- Covers the open end of a hollow hub on the side of an antenna cradle where no cables come out. It keeps rain out of the shaft.
- The hub's end face is 73.9 mm across, around a 58 mm chamber. It lies 13.5 mm deep in a 74 mm bore.
- Five M3 threads on radius 33, evenly spaced. They start 1 mm below the end face and are 8.5 mm deep.
- Screws in stock for this joint: M3 × 12 cap heads, without washers. They should stay inside the bore.
- A foam gasket, 1.5 mm thick, lies in a 1 mm deep bed round the chamber.
- No load beyond the gasket and a stray knock. 100 a year.

A plain disc is enough, cut by laser from 5052 sheet and drilled in a jig.

- Its diameter is 73.4 mm, so it drops into the 74 mm bore with 0.3 mm all round.
- The M3 × 12 screws settle the thickness. With 5 mm of plate and the 1 mm bed, 6 mm of screw enters the thread, twice its diameter. A 2 mm sheet would let 9 mm in, and the screws would bottom in the 8.5 mm threads before they clamp.
- Plate and 3 mm screw heads together stand 8 mm high, well inside the 13.5 mm recess, so knocks land on the surrounding arm.
- Five 3.4 mm holes match the threads. The disc seats on the hub's metal rim and squeezes the gasket to 1 mm.

The part in FreeCAD (millimetres):

```python
"""Blanking plate."""

import math

import FreeCAD as App
import Part
from FreeCAD import Vector

CLEAR = {3: 3.4, 4: 4.5, 5: 5.5, 6: 6.6, 8: 9, 10: 11}
COVER_GAP = 0.3
ARM_BORE = 74
OUTLET_T = 5
OUTLET_START = 18
OUTLET_SCREW_R = 33
OUTLET_SCREW_M = 3


def polar(radius, angle):
    return radius * math.cos(math.radians(angle)), radius * math.sin(math.radians(angle))


def ring_of(radius, count, start=0):
    return [polar(radius, start + 360 * k / count) for k in range(count)]


OUTLET_SCREWS = ring_of(OUTLET_SCREW_R, 5, OUTLET_START + 36)
OUTLET_D = ARM_BORE - 2 * COVER_GAP

plate = Part.makeCylinder(OUTLET_D / 2, OUTLET_T)
holes = [
    Part.makeCylinder(CLEAR[OUTLET_SCREW_M] / 2, OUTLET_T + 2, Vector(x, y, -1))
    for x, y in OUTLET_SCREWS
]
plate = plate.cut(holes)

result = plate
Part.show(result)
```
